This compound gear drives the output gear of a micro servo, so it is the most heavily loaded metal one. Datum: its lower face, z 0; sizes in mm.

- Axle: fixed pin, 1 across, h6.
- It rests on another gear at z 0; the housing's ceiling is at z 6.65.
- Driven by a 13-tooth pinion: module 0.2, 20°, shift +0.4, tip 3.14, at 5.7 centres, z -0.45 to 1.5. Ratio 44:13.
- That pinion's own wheel, 9.64 across, ends at z -0.45.
- Drives a nylon wheel on the same axis as that pinion: 28 teeth, module 0.3, 25°, tip 9.3, at 5.7 centres, z 1.65 to 6.45. Ratio 28:9. The nylon teeth are the weak side and need all the thickness they can get.
- 0.16 N m at stall.
- The maker can't hob below module 0.3 or grind small bores.
- Make 50,000 a year.

At 0.16 N m the input teeth carry 0.16 / 4.4 mm = 36 N and the output teeth over 100 N, so this is hardened 42CrMo4. The 44-tooth wheel is module 0.2, too fine to hob, so wheel and pinion are metal injection moulded as one piece. The bore is reamed to 1.03 mm, +0.02, before hardening.

The wheel is 1.3 mm wide. That lies wholly within the driving pinion's reach and stays 0.35 mm under the nylon wheel.

The 9-tooth pinion is 5.2 mm long and overlaps the whole nylon face. Its shift of -0.15 makes its teeth 0.41 mm thick at the reference circle and leaves the space to the nylon ones, because steel can spare it. Between root and bore there is still 0.47 mm.

The total length of 6.5 mm leaves 0.15 mm of float under the ceiling.

The part in build123d (millimetres):

```python
"""Third gear."""

from collections import namedtuple
from math import acos, cos, hypot, pi, radians, sin, sqrt, tan
from build123d import *

WALL = 0.8
MOTOR_CENTRES, PIN_CENTRES = 5.1, 5.7
Stage = namedtuple("Stage", "module angle pinion wheel shift pinion_tip wheel_tip centres toward")  # the pinion's shift, and its way to the wheel
STAGES = [
    Stage(0.15, 20, 10, 58, 0.5, 1.92, 8.88, MOTOR_CENTRES, 90),
    Stage(0.2, 20, 10, 47, 0.5, 2.56, 9.64, PIN_CENTRES, 90),
    Stage(0.2, 20, 13, 44, 0.4, 3.14, 9.1, PIN_CENTRES, 270),
    Stage(0.3, 25, 9, 28, -0.15, 3.26, 9.3, PIN_CENTRES, 90),  # the steel pinion gives up thickness to the nylon teeth
]
BACKLASH, TIP_GAP = 0.015, 0.06  # taken off each tooth; between a tip and its mate's root
DECK_Z = 14.1
THRUST = 0.15
DECK_FLOOR = DECK_Z + WALL
PIN_D = 1
SHAFT_D = 1.5
RUN = 0.03
BREAK = 0.1  # chamfer on small edges
HUB_D = 2.2  # the second gear's hub and the thrust bosses
Gear = namedtuple("Gear", "z hub face length bore")  # underside, hub below the wheel, wheel's width, whole length, bore
GEARS = {1: Gear(DECK_FLOOR + THRUST, 0, 0.5, 2, PIN_D + RUN), 2: Gear(DECK_FLOOR + THRUST, 0.85, 0.7, 3.5, SHAFT_D + RUN)}
GEARS[3] = Gear(GEARS[1].z + GEARS[1].length, 0, 1.3, 6.5, PIN_D + RUN)  # it stands on the first; wheels that overlap are 0.35 or more apart
UP = (Align.CENTER, Align.CENTER, Align.MIN)


def level(z):
    return Plane.XY.offset(z)


def polar(r, angle):
    return r * cos(angle), r * sin(angle)


def involute(angle):
    return tan(angle) - angle


def toothed(stage, teeth, shift, tip, mate_tip, first):
    """Involute spur teeth with full round roots; the first one points `first` degrees from +x."""
    alpha, step = radians(stage.angle), 2 * pi / teeth
    base_r, tip_r, root_r = stage.module * teeth / 2 * cos(alpha), tip / 2, stage.centres - mate_tip / 2 - TIP_GAP
    thick = stage.module * (pi / 2 + 2 * shift * tan(alpha)) - BACKLASH

    def half(r):
        return thick / (stage.module * teeth) + involute(alpha) - involute(acos(min(base_r / r, 1)))

    # The root's round runs into the flank at foot_r: on a radial line below the base circle, or else on the involute
    gap = step / 2 - half(base_r)
    foot_r = root_r * cos(gap) / (1 - sin(gap))
    if foot_r > base_r:
        root_round = 0
        for _ in range(20):
            root_round = base_r * (step / 2 - half(root_r + root_round))
        foot_r = hypot(base_r, sqrt((root_r + root_round) ** 2 - base_r**2) - root_round)
    start_r = max(foot_r, base_r)
    flank = [start_r + (tip_r - start_r) * share for share in (0, 0.1, 0.3, 0.65, 1)]
    with BuildSketch() as outline:
        with BuildLine():
            for k in range(teeth):
                mid = radians(first) + k * step
                for side in (-1, 1):
                    if foot_r < start_r:
                        Line(*[polar(r, mid + side * half(r)) for r in (foot_r, start_r)])
                    for arc in (flank[:3], flank[2:]):
                        ThreePointArc(*[polar(r, mid + side * half(r)) for r in arc])
                ThreePointArc(*[polar(tip_r, mid + side * half(tip_r)) for side in (-1, 0, 1)])
                ThreePointArc(polar(foot_r, mid + half(foot_r)), polar(root_r, mid + step / 2), polar(foot_r, mid + step - half(foot_r)))
        make_face()
    return outline.sketch


def pinion_teeth(stage):
    return toothed(stage, stage.pinion, stage.shift, stage.pinion_tip, stage.wheel_tip, stage.toward)


def wheel_teeth(stage):
    """Shifted to span the stage's centres, with a gap toward the pinion."""
    alpha, count = radians(stage.angle), stage.pinion + stage.wheel
    working = acos(stage.module * count / 2 * cos(alpha) / stage.centres)
    shift = (involute(working) - involute(alpha)) * count / (2 * tan(alpha)) - stage.shift
    return toothed(stage, stage.wheel, shift, stage.wheel_tip, stage.pinion_tip, stage.toward + 180 + 180 / stage.wheel)


n = 3

# Wheel and pinion are one steel moulding; such teeth are usually hobbed, but the finest hob is module 0.3
size, wheel, pinion = GEARS[n], wheel_teeth(STAGES[n - 1]), pinion_teeth(STAGES[n])
with BuildPart() as gear:
    with BuildSketch(level(size.hub)):
        add(wheel)
    extrude(amount=size.face)
    with BuildSketch(level(size.hub + size.face)):
        add(pinion)
    extrude(amount=size.length - size.hub - size.face)
    if size.hub:
        Cylinder(HUB_D / 2, size.hub, align=UP)
    Cylinder(size.bore / 2, size.length, align=UP, mode=Mode.SUBTRACT)
    Cone(size.bore / 2 + BREAK, size.bore / 2, BREAK, align=UP, mode=Mode.SUBTRACT)

result = gear.part
```
